This part holds a servo motor's wound core and forms the middle of its body, 20,000 a year. It fills the 48 mm between two brackets and stays within 60 mm square. From its front face, the core (57 mm across flats) runs from 8.5 to 38.5 mm, the coils from 3.3 to 43.7 mm, and a ring-shaped board from 44.7 to 45.5 mm. Three 1.2 mm phase pins, in a row 19.7 mm from the axis, stand 10.4 mm out of the rear.

The rotor is 27 mm across, in a 28 mm core bore. Bracket spigots, 2 mm high, measure 43.96 mm in front and 33.96 mm at the rear, and must sit true to that bore. Four M4 bolts pass at (±25, ±14.5), and a 4 mm earthing pin at (-14.5, -25). M5 screw heads, 8.5 mm across, need room on the diagonals, 35 mm out. A 48 x 1.5 O-ring seals each end. The part leads out the winding's heat and takes 2.2 N m.

The coils must be locked, insulated and cooled at once, so a filled thermoset, bakelite, is transfer-moulded over the whole core. It flows between the windings and needs no separate frame.

At 59.4 mm across, it covers the core with 1.2 mm. Each corner has a shallow trough whose floor lies 30.3 mm from the axis, 0.45 mm clear of the M5 heads. Bolt holes and bore widen toward both ends as draft.

A moulded recess would not be true enough for the brackets, so both are bored afterwards, 44 and 34 mm across and 2.2 mm deep. That leaves 0.02 mm of play a side, and 0.2 mm beyond the spigots' ends. The rear one is the smaller because it must lie inside the phase pins.

O-ring grooves, 2 mm wide and 1.2 mm deep, are moulded into the ends inside the bolt circle and squeeze the cord by 0.3 mm. Slots 5 mm wide at the flats let a blade part the joints.

CAD program (CadQuery, mm):

```python
"""Stator moulding."""

from math import cos, hypot, radians, sin, sqrt, tan
import cadquery as cq

FRONT_L = 11.5
STATOR_L = 48
Z_STATOR = FRONT_L
STATOR_W = 59.4
TROUGH_AT, TROUGH_R, TROUGH_SPLAY, TROUGH_EDGE = 30.3, 6, 10, 2.5  # corner relief; clears an M5 socket head
PRY_W, PRY_L, PRY_DEPTH = 5, 0.8, 1.5
CLEARANCE = {2: 2.2, 2.5: 2.7, 3: 3.4, 4: 4.5}
BOLT_X = 25
BOLT_Y = 14.5
SPIGOT_D = 44
REAR_SPIGOT_D = 34
RECESS_H = 2.2
RING_BORE = 48
RING_CORD = 1.5
GROOVE_W = 2
GROOVE_DEPTH = 1.2
DOWEL_AT = (-BOLT_Y, -BOLT_X)
TEETH, FIRST_TOOTH = 9, 0
SHEET, SHEETS = 0.5, 60  # with its bonding varnish; a sheet more or less brings a stack within 0.25 of its height
CORE_L = SHEET * SHEETS
Z_CORE = 20
Z_MIDDLE = Z_CORE + CORE_L / 2
BORE_D, BRIDGE, SHOE_AT, SHOE_W, YOKE_AT = 28, 0.5, 15.2, 7.8, 24.5
PUNCH_R = 0.25
SKIN = 1.2
BOBBIN_PLAY = 0.2
BOBBIN_H = YOKE_AT - SHOE_AT - BOBBIN_PLAY
BOBBIN_L = 40.4
BOBBIN_EDGE = 0.8
BLOCK_W = 10
BLOCK_L = 3.5
BLOCK_T = 1.8
STAND_OFF = 1
TAIL_D = 0.45
TAIL_AT = 24.4
TAIL_PITCH = 4.6
TAIL_PIN = 0.64
TAIL_PIN_L = 5
TAIL_PIN_DEPTH = 2.7
LINK_IN, LINK_OUT, LINK_T = 18, 25.8, 0.8  # connection board
Z_LINK = Z_MIDDLE + BOBBIN_L / 2 + STAND_OFF
PHASE_R = 19.7
PHASE_ANGLE = 125
PHASE_PITCH = 3.2
PHASE_PIN = 1.2
PHASE_PIN_L = 14
Z_PHASE_PIN = Z_LINK - 0.3


def polar(r, angle):
    return r * cos(radians(angle)), r * sin(radians(angle))


def corners(x, y):
    return [(x, y), (-x, y), (-x, -y), (x, -y)]


BOLTS = corners(BOLT_X, BOLT_Y)
TOOTH_ANGLES = [FIRST_TOOTH + k * 360 / TEETH for k in range(TEETH)]


def turned_by(angle, u, v):
    """The point that lies u out along a spoke at that angle, and v to its left."""
    (ux, uy), (vx, vy) = polar(u, angle), polar(v, angle + 90)
    return ux + vx, uy + vy


PHASES = [turned_by(PHASE_ANGLE, PHASE_R, k * PHASE_PITCH) for k in (-1, 0, 1)]


def level(z):
    return cq.Workplane("XY", origin=(0, 0, z))


def revolved(points):
    """A half section through (radius, z), revolved."""
    return cq.Workplane("XZ").polyline(points).close().revolve(360, (0, 0, 0), (0, 1, 0))


def drafted(d, start, end, angle):
    """A round boss or core that is d across at z = start, and narrows toward z = end."""
    return revolved([(0, start), (d / 2, start), (d / 2 - abs(end - start) * tan(radians(angle)), end), (0, end)])


def on_rim(face, width):
    return [v for v in face.Vertices() if max(abs(v.X), abs(v.Y)) > width / 2 - 0.01]


def trough_outline(width):
    """Front bracket and stator: a square with a wide, shallow trough in each corner."""
    apex = (TROUGH_AT + TROUGH_R - TROUGH_R / sin(radians(45 + TROUGH_SPLAY))) / sqrt(2)
    flat = apex - (width / 2 - apex) * tan(radians(TROUGH_SPLAY))
    points = [turned_by(a, *p) for a in (0, 90, 180, 270) for p in ((width / 2, flat), (apex, apex), (flat, width / 2))]
    face = cq.Face.makeFromWires(cq.Wire.makePolygon([cq.Vector(*p) for p in points], close=True))
    face = face.fillet2D(TROUGH_R, [v for v in face.Vertices() if abs(abs(v.X) - abs(v.Y)) < 0.01])
    face = face.fillet2D(TROUGH_EDGE, on_rim(face, width))
    return cq.Workplane("XY").add(face.outerWire()).toPending()


def tooth_prism(flat_at, z, length):
    """A prism with one flat across each tooth."""
    prism = level(z).polygon(TEETH, 2 * flat_at / cos(radians(180 / TEETH))).extrude(length)
    return prism.rotate((0, 0, 0), (0, 0, 1), FIRST_TOOTH + 180 / TEETH)


def star(z):
    """Nine tooth shoes, joined at the bore by thin bridges."""
    return (
        level(z)
        .circle(BORE_D / 2 + BRIDGE)
        .extrude(CORE_L)
        .polarArray(SHOE_AT, FIRST_TOOTH, 360, TEETH)
        .rect(4, SHOE_W)
        .extrude(CORE_L)
        .edges("|Z")
        .filter(lambda e: hypot(e.Center().x, e.Center().y) < SHOE_AT)
        .fillet(PUNCH_R)
    )


BLOCK_AT = BOBBIN_H - BOBBIN_EDGE


def terminals():
    """On the outer cheek's rear end: a block that holds two pins, and the gap between it and the board."""
    end = Z_MIDDLE - Z_STATOR + BOBBIN_L / 2
    outer = SHOE_AT + BLOCK_AT + BLOCK_T
    inner = outer - BLOCK_T - 3 * TAIL_D
    block = (
        cq.Workplane("XZ")
        .polyline([
            (outer - BLOCK_T, end - BLOCK_L),
            (outer, end - BLOCK_L),
            (outer, end + STAND_OFF),
            (inner, end + STAND_OFF),
            (inner, end),
            (outer - BLOCK_T, end),
        ])
        .close()
        .extrude(BLOCK_W / 2, both=True)
    )
    pins = (
        cq.Workplane("XY", origin=(TAIL_AT, 0, end))
        .rarray(1, TAIL_PITCH, 1, 2)
        .rect(TAIL_PIN, TAIL_PIN)
        .extrude(TAIL_PIN_L - TAIL_PIN_DEPTH)
    )
    return block.union(pins)


def wound_core():
    """The room of core, coils, pins and board in the stator moulding. The resin fills the slots' mouths and the gap under the board;
    that between the coils is left out"""
    core, middle, link = Z_CORE - Z_STATOR, Z_MIDDLE - Z_STATOR, Z_LINK - Z_STATOR
    yoke = trough_outline(STATOR_W).offset2D(-SKIN).extrude(CORE_L).translate((0, 0, core))
    front = middle - BOBBIN_L / 2
    bobbins = tooth_prism(SHOE_AT + BOBBIN_H, front, BOBBIN_L).cut(tooth_prism(SHOE_AT, front, BOBBIN_L))
    room = yoke.cut(tooth_prism(SHOE_AT, core, CORE_L)).union(star(core)).union(bobbins)
    room = room.union(level(link).circle(LINK_OUT).circle(LINK_IN).extrude(LINK_T))
    terminal = terminals()
    for angle in TOOTH_ANGLES:
        room = room.union(terminal.rotate((0, 0, 0), (0, 0, 1), angle))
    return room.union(level(Z_PHASE_PIN - Z_STATOR).pushPoints(PHASES).circle(PHASE_PIN / 2).extrude(PHASE_PIN_L))


def recess(d, face, way):
    """Bored after moulding."""
    return revolved([
        (0, face),
        (d / 2 + 0.3, face),
        (d / 2, face + way * 0.3),
        (d / 2, face + way * RECESS_H),
        (0, face + way * RECESS_H),
    ])


def moulded_stator():
    """Filled, heat-conducting thermoset, which also skins the core: there is no frame. The three phase pins stand out of its rear end."""
    ring_r, core = (RING_BORE + RING_CORD) / 2, Z_CORE - Z_STATOR
    part = trough_outline(STATOR_W).extrude(STATOR_L).cut(wound_core())
    for face, way, end, spigot in ((0, 1, core, SPIGOT_D), (STATOR_L, -1, core + CORE_L, REAR_SPIGOT_D)):
        part = part.cut(drafted(BORE_D + 0.3, face, end, 0.75))
        part = part.cut(recess(spigot, face, way))
        for x, y in BOLTS:
            part = part.cut(drafted(CLEARANCE[4] + 0.2, face, end, 0.55).translate((x, y, 0)))
        part = part.cut(drafted(CLEARANCE[4], face, end, 0.55).translate((*DOWEL_AT, 0)))
        part = part.cut(
            level(face).circle(ring_r + GROOVE_W / 2).circle(ring_r - GROOVE_W / 2).extrude(way * GROOVE_DEPTH)
        )
        part = part.cut(
            level(face).polarArray(STATOR_W / 2, 0, 360, 4).rect(2 * PRY_DEPTH, PRY_W).extrude(way * PRY_L)
        )
    return part


result = moulded_stator()
```
